In the left hip housing of a powered walker, a leg and its push rod swing through a slot in the floor guard, close to a turning pinion. This part keeps fingers that come up the slot away from the teeth.

Datum: hip axis and the leg's mid-plane, x forward, z up, y outboard. The guard's top is at z −93.5. Its slot is ±23 wide to x 85, then ±7 to x 151. The pinion is 48 mm over its tips, centred at x 101.6, z −42.1, from y 16 to 28. It meets a gear of 90 mm tip radius about the hip, y 20 to 28. The thigh, 25 mm deep and ±20 wide, swings 25° forward. The rod fills y ±4, and the nut on its upper pin sweeps a 72 mm radius out to y 15. It is welded to the guard; 200 a year.

Two sides of the pinion are open to the slot: its inboard face and its rear. One folded sheet covers both, and a lip and a strip of the same sheet, welded to it, close what the fold can't. It is 1.5 mm DC01, laser cut with a single bend, and its lower edge is welded to the guard.

The web stands at y 10 to 11.5. That leaves 6 mm to the rod and 4.5 mm to the pinion's face. It reaches forward to x 170 and up to z −8, past the pinion on both sides. The slot runs on to x 151, so a finger could come up ahead of a web that ended at x 140, and hook round its edge to the teeth, 14 mm behind it. This web ends 19 mm past the slot and 44 mm ahead of the teeth. An arc of 75.6 mm radius about the hip is cut from its rear corner, so the rod pin's nut passes with 3.6 mm to spare.

The flange turns outboard to y 27 and covers the lower half of the pinion's rear. It leans 25°, parallel to the thigh at its forward end, and stays 2 mm from the pinion's tips. Its top stops just outside the gear's rim, with 3 mm of clearance.

If all of the flange stopped there, an 8.5 mm gap between the web and the gear's face would lead from over the slot to the pinion's teeth, beside the mesh. So between the web and y 18 the flange runs on up to the arc, and a 1.5 mm lip, also out to y 18, is welded along the arc on the web's outboard face. Both leave 2 mm to the gear's face. The guard goes on from below, past the pinion: on an arc of 77 mm the lip would catch the pinion's tips by about 0.5 mm, and on this one it clears them by 1.1 mm.

Behind the flange the gear's own teeth pass over the slot, and if left open could draw a finger against the flange's top edge. A 1.5 mm strip from y 21.5 to 28 covers them. From the flange's top it follows the rim at 93 mm radius, then runs straight down to the guard at x 23, behind the last tooth, and is welded to both. It can't start further in, as the thigh's side passes it by 1.5 mm. That leaves 1.5 mm of the teeth bare, and a child's finger probe must show that they no longer draw a finger in.

The part in OpenSCAD (millimetres):

```openscad
// Left shroud. Stands on the guard between slot and pinion.
//
// Drawn from the hip axis with x forward, y up and z inboard; z = 0 is the web's middle, 10.75 outboard of the leg's mid-plane.

$fn = 240;
eps = 0.01;

SKIN = 1.5;  // cover sheets

function polar(r, angle) = [r * cos(angle), r * sin(angle)];

HIP_RANGE = [-15, 25];
ROD_AT = [55, 33];
ROD_EYE = 26;
CRANK_R = norm(ROD_AT);
HOUSING_Z = [-95, 90];
MODULE = 2;
GEAR_TEETH = 88;
PINION_TEETH = 22;
TOOTH = 360 / GEAR_TEETH;
MESH = -5.5 * TOOTH;  // the pinion stands in a gap of the hip gear
PINION_AT = polar(MODULE * (GEAR_TEETH + PINION_TEETH) / 2, MESH);
SHROUD_FLANGE = 17;
SHROUD_LIP = 8;  // the flange's upper part and the lip, which the gear's face passes
SHROUD_STRIP = [11.5, 18];  // covers the gear's teeth; like flange and lip, from the web's inboard face
SHROUD_END = [170, -8];  // 19 past the slot's end
SHROUD_CORNER = 10;
SHROUD_GAP = 2;
GUARD_Z = HOUSING_Z[0] + SKIN;

lean = HIP_RANGE[1];
r = 1.5 * SKIN;
clear = MODULE * (GEAR_TEETH + 2) / 2 + SHROUD_GAP;
ahead = polar(1, lean);
down = polar(1, lean - 90);
flange = PINION_AT * ahead - MODULE * (PINION_TEETH + 2) / 2 - SHROUD_GAP - SKIN / 2;
root = [for (z = [GUARD_Z, SHROUD_END[1]]) [(flange + r - z * ahead[1]) / ahead[0], z]];
arc = CRANK_R + ROD_EYE / 2 - SKIN;  // inside of the lip
rim = clear + 1 + SKIN / 2;  // middle of the strip

// The section of a sheet bent about the origin, radius to its middle line; up to 90 degrees.
module bend(radius, from, to) {
    intersection() {
        difference() {
            circle(radius + SKIN / 2);
            circle(radius - SKIN / 2);
        }
        polygon([[0, 0], polar(2 * radius, from), polar(2 * radius, to)]);
    }
}

module web() {
    translate([0, 0, -SKIN / 2])
        linear_extrude(SKIN)
            difference() {
                hull() {
                    polygon([
                        root[0],
                        [SHROUD_END[0], GUARD_Z],
                        SHROUD_END - [0, SHROUD_CORNER],
                        root[1]
                    ]);
                    translate(SHROUD_END - [SHROUD_CORNER, SHROUD_CORNER])
                        circle(SHROUD_CORNER);
                }
                circle(arc);  // passes the crank pin's nut
            }
}

module flange_section(width) {
    straight = width - SKIN / 2 - r;
    translate([flange + r, -r]) {
        bend(r, 90, 180);
        translate([-r - SKIN / 2, -straight])
            square([SKIN, straight]);
        translate([0, r - SKIN / 2])
            square([eps, SKIN]);  // into the web
    }
}

module flanges() {
    top = sqrt(pow(clear, 2) - pow(flange - SKIN, 2)) + 1;
    foot = root[0] * down - SKIN;
    head = sqrt(pow(arc, 2) - pow(flange - SKIN / 2, 2));
    // narrow above, where the gear passes
    for (f = [[SHROUD_FLANGE, top, foot], [SHROUD_LIP, head, top + eps]])
        rotate([90, 0, lean])
            translate([0, 0, f[1]])
                linear_extrude(f[2] - f[1])
                    flange_section(f[0]);
}

// The lip, from the flange up along the arc
module lip() {
    middle = arc + SKIN / 2;
    first = lean - 90 + asin(flange / middle);
    last = asin((SHROUD_END[1] - SKIN) / arc);
    height = SHROUD_LIP - SKIN / 2;
    translate([0, 0, -height])
        linear_extrude(height)
            bend(middle, first, last);
}

// The strip, from the guard straight to the gear's rim, and round it to the flange's top
module strip() {
    run = ((rim + SKIN / 2) * down[1] - GUARD_Z) / ahead[1];
    near = SHROUD_STRIP[0];
    far = SHROUD_STRIP[1];
    translate([0, 0, SKIN / 2 - far])
        rotate(lean)
            linear_extrude(far - near) {
                translate([-run, -rim - SKIN / 2])
                    square([run, SKIN]);
                bend(rim, -90, -90 + asin(flange / rim));
            }
}

union() {
    web();
    flanges();
    lip();
    strip();
}
```
